The pump of a pond aerator lies in a small box on wet ground (IP64), and this part closes the box from below. From the box's centre at ground level, the upper shell is 83 x 47 mm with 5 mm corners and its rim at z 2.8; inside the rim a rebate, 1 mm in from the outline and 2.4 mm high, takes a 1.5 mm sponge cord, the wall above is 1.8 mm thick, and bosses for 6.5 mm long ST2.2 screws come down to z 20.5 at (±35.3, ±17.3). The motor, 24.4 mm across, lies along x at z 19.5 in a soft sleeve 4 mm thick from x -5.5 to 18.5, and the pump's housing, with its rear face at x -9.1 and lower edge at z 5.2, may shift 1 mm toward +x when a tube is pushed on, but no more.

I mould a 2 mm ABS plate with everything standing on it. A lip 2.1 mm in from the outline leaves the cord 1.1 mm, a 27% squeeze. The lip is 3.4 mm high, so it passes the rebate and locates the shell's wall with 0.3 mm of play.

Hollow towers rise to the bosses at z 20.5. The short screws go up inside them and clamp a 1.6 mm roof, leaving 4.9 mm of thread in the boss. The towers' lower ends stand 0.8 mm below the plate and serve as feet.

Three ribs end on a 14.8 mm radius about the motor's axis. That leaves 2.6 mm for the 4 mm sleeve, a 35% squeeze. They run lengthwise, so the sleeve can shift along them.

The stop is a cross rib at x -8.1, 1 mm behind the pump's housing. At z 6.5 it overlaps the housing by 1.3 mm and stays 0.8 mm below the motor.

The part in FreeCAD (millimetres):

```python
"""Bottom plate."""

import math

import FreeCAD as App
import Part
from FreeCAD import Vector

RIB_DRAFT = 0.6
RIB = 1.3
PLAY = 0.2
SCREW_HEAD_D = 4.2
CLEAR_D = 2.6
SHELL_L = 83
SHELL_W = 47
SHELL_R = 5
SHELL_DRAFT = 2
FOOT_H = 0.8
SEAM_Z = 2.8
SEAM = 0.3
AXIS_Z = 19.5
TOWER_X, TOWER_Y, TOWER_TOP, TOWER_ROOF, TOWER_D = SHELL_L / 2 - 6.2, SHELL_W / 2 - 6.2, 20.5, 1.6, 6.6
LIP_H = 3.4
REBATE_WALL = 1
SEAM_GAP = 1.1
FOAM_L = 24
FOAM_X = -5.5
FLOAT = 1
SADDLE_R, SADDLES = 14.8, [(FOAM_X, 0), (4, 9), (4, -9)]  # front ends of the ribs
MOTOR_D = 24.4
MOTOR_X = -9.1
STACK_D = 26
STACK_R = 3.5


def corners(x, y):
    return [(x, y), (-x, y), (-x, -y), (x, -y)]


TOWERS = corners(TOWER_X, TOWER_Y)


def shell_outline(inset):
    """The shell's outline at the seam, drawn in all round."""
    centres = corners(SHELL_L / 2 - SHELL_R, SHELL_W / 2 - SHELL_R)
    arcs = [
        Part.makeCircle(SHELL_R - inset, Vector(x, y, SEAM_Z), Vector(0, 0, 1), 90 * i, 90 * (i + 1))
        for i, (x, y) in enumerate(centres)
    ]
    edges = []
    for i, arc in enumerate(arcs):
        following = arcs[(i + 1) % 4]
        start = arc.valueAt(arc.LastParameter)
        end = following.valueAt(following.FirstParameter)
        edges += [arc, Part.makeLine(start, end)]
    return Part.Wire(edges)


def shell_block(inset, height, draft):
    """Drafted block on the shell's outline, from the seam up or down."""
    shift = abs(height) * math.tan(math.radians(draft))
    end = shell_outline(inset + shift).translated(Vector(0, 0, height))
    return Part.makeLoft([shell_outline(inset), end], True, True)


def drafted_rib(x, y, length, width, root, height):
    """Rib centred on x, y that narrows upwards on all four sides."""
    shift = height * math.tan(math.radians(RIB_DRAFT))
    outlines = []
    for inset, z in [(0, root), (shift, root + height)]:
        points = [Vector(x + dx, y + dy, z) for dx, dy in corners(length / 2 - inset, width / 2 - inset)]
        outlines.append(Part.makePolygon(points + points[:1]))
    return Part.makeLoft(outlines, True, True)


def saddles(root, thick, end):
    """Three ribs from the height root to the foam sleeve. They run along it, so that it can shift lengthwise with the motor"""
    sleeve = Part.makeCylinder(SADDLE_R, SHELL_L, Vector(-SHELL_L / 2, 0, AXIS_Z), Vector(1, 0, 0))
    return [
        drafted_rib((x + end) / 2, y, end - x, thick, root, 0.6 * (AXIS_Z - root)).cut(sleeve)
        for x, y in SADDLES
    ]


def edges_at(shape, z):
    return [e for e in shape.Edges if all(abs(v.Z - z) < 1e-5 for v in e.Vertexes)]


plate = shell_block(0, FOOT_H - SEAM_Z, SHELL_DRAFT)
plate = plate.makeFillet(0.8, edges_at(plate, FOOT_H))
plate = plate.makeChamfer(SEAM, edges_at(plate, SEAM_Z))

# lip that locates the shell and carries the cord
lip = shell_block(REBATE_WALL + SEAM_GAP, LIP_H, SHELL_DRAFT)
lip_bore = shell_block(REBATE_WALL + SEAM_GAP + RIB, LIP_H, -SHELL_DRAFT)
plate = plate.fuse(lip.cut(lip_bore))

plate = plate.multiFuse(saddles(SEAM_Z, 1.2, FOAM_X + FOAM_L))

# the pump base meets this stop only while a tube is pushed on
stop = drafted_rib(
    MOTOR_X + FLOAT + RIB / 2,
    0,
    RIB,
    STACK_D - 2 * STACK_R,
    SEAM_Z,
    AXIS_Z - MOTOR_D / 2 - FLOAT + PLAY - SEAM_Z,
)
plate = plate.fuse(stop)

# hollow screw towers; their ends are the feet
tower = Part.makeCone(TOWER_D / 2 + 0.4, TOWER_D / 2, TOWER_TOP)
bore = Part.makeCone(SCREW_HEAD_D / 2 + 0.45, SCREW_HEAD_D / 2 + PLAY, TOWER_TOP - TOWER_ROOF)
clearance = Part.makeCylinder(CLEAR_D / 2, TOWER_TOP + 1)
places = [Vector(x, y, 0) for x, y in TOWERS]
plate = plate.multiFuse([tower.translated(p) for p in places])
for p in places:
    plate = plate.cut(bore.translated(p)).cut(clearance.translated(p))

result = plate.removeSplitter()
Part.show(result)
```
